In a slotted air cylinder, a thin steel band seals the slot from inside. At each end this part takes the pull of the screw that pinches that band against the bore; it also anchors the cover band above. Heights are from the bore's axis, lengths from the barrel's end.

- Slot, in aluminium that yields at 170 MPa: 6.2 mm wide above 13.3 mm, 4.2 mm below, so two ledges are left.
- The cover band lies across the slot at 18.3 mm and must stay flat.
- Inner band screw: M2.5 x 6 socket screw, head 4.5 mm across and 2.5 mm high, at 8.5 mm. It must reach a nut whose top is at 12.1 mm. Pull about 1,400 N.
- Cover band screw: M2.5 at 4 mm, reaching down to 13.4 mm.
- Suction air leaves the slot through a 5 mm hole in the cover band, centred at 12.5 mm; leave most of it open.
- No rust. 6,000 a year.

It is a small bridge: it stands on both ledges and the screw pulls down between them. At 6 mm wide it drops into the slot and bears on 0.9 mm each side. Over 10 mm of length that is 1,400 / 18 = 78 MPa on average. The screw pulls 2 mm from the middle, so the inward end sees about 170, just at the ledges' yield; they may bed in a little there.

The block is 5 mm high, so its top is level with the cover band's seat. The inner screw's head sits in a counterbore 3.1 mm deep and stays 0.6 mm under the band. The M2.5 thread beside it runs through the full height and gives the cover band's screw nearly two diameters of hold.

The counterbore is 4.8 mm across in a 6 mm part, which leaves only 0.6 mm of wall. I accept that, because the pull goes through the floor below the head. Stainless 303 cuts and taps well: it is sawn from flat bar, drilled, counterbored, tapped and tumbled.

CAD program (CadQuery, mm):

```python
"""Inner band clamp. It stands on the slot's ledges; its screw draws the nut up, which pinches the inner band against the barrel.
z is measured from the bore's axis; y starts 23.5 mm outside the barrel's end and runs inward."""

import cadquery as cq

CLEAR = {2.5: 2.9, 3: 3.4, 4: 4.5, 5: 5.5}  # ISO 273 clearance holes
LEDGE = 13.3
OUTER_SEAT = 18.3
OUTER_PIN = 27.5
INNER_PIN = 32
CLAMP_W, CLAMP_Y, CLAMP_L, CLAMP_RECESS, CLAMP_SEAT = 6, 25, 10, 4.8, 15.2

clamp = (
    cq.Workplane("XY", origin=(0, CLAMP_Y + CLAMP_L / 2, LEDGE))
    .box(CLAMP_W, CLAMP_L, OUTER_SEAT - LEDGE, centered=(True, True, False))
    .faces(">Z")
    .workplane(origin=(0, 0, OUTER_SEAT))
    .pushPoints([(0, INNER_PIN)])
    .cboreHole(CLEAR[2.5], CLAMP_RECESS, OUTER_SEAT - CLAMP_SEAT)
    .pushPoints([(0, OUTER_PIN)])
    .hole(2.5)
)

result = clamp
```
